On the bonnet of our toy wheel loader stands a mushroom-shaped air intake, and this is the job: one per toy, 200,000 a year. It is only for looks, but children will grip it, and it has to stand a straight pull of 90 N.

Take the bonnet's top as z = 0 and the intake's axis as centre. The bonnet is 1.8 mm thick there, with a 2.6 mm hole on the axis, and its underside can be reached until the toy is closed. The line uses one screw, 2.3 x 8 mm, thread-forming.

The cab's rear wall stands 9.8 mm ahead of the axis. Two exhausts stand 12.5 mm behind it and 10 mm to either side, with round feet 14.2 mm across and 1.9 mm high.

A 90 N pull on something this small calls for a screw from inside, where no child can reach it. Cement at the foot keeps the piece from turning. Through the 1.8 mm bonnet, 6.2 mm of the screw is left for the stem. That loads the thread with about 90 / (π x 2.3 x 6.2) = 2 MPa, little for ABS.

The pilot hole is 1.8 mm wide and 7.2 mm deep, so the screw doesn't bottom. The whole piece is 8.4 mm high, which leaves 1.2 mm of plastic over the hole.

The stem is 6.8 mm thick and the cap 14.2 mm wide. Seen from above, the cap's edge stays 2.7 mm off the cab and 1.8 mm off the exhausts' feet. The mould parts under the cap: the cap narrows upward and the stem downward, each by 1 degree, so it needs no slides. The top edge is rounded by 0.6 mm for small fingers.

The model, in CadQuery:

```python
"""Air cleaner."""

import cadquery as cq

PILOT = 1.8
PILOT_L = 7.2
STEM_D, STEM_H, CLEANER_D, CLEANER_H = 6.8, 4.7, 14.2, 8.4

cleaner = (
    cq.Workplane("XY", origin=(0, 0, STEM_H))
    .circle(CLEANER_D / 2)
    .extrude(CLEANER_H - STEM_H, taper=1)
    .faces(">Z")
    .edges()
    .fillet(0.6)
)
stem = (
    cq.Workplane("XY", origin=(0, 0, STEM_H))
    .workplane(invert=True)
    .circle(STEM_D / 2)
    .extrude(STEM_H, taper=1)
)
pilot = cq.Workplane("XY").circle(PILOT / 2).extrude(PILOT_L)

result = cleaner.union(stem).cut(pilot)
```
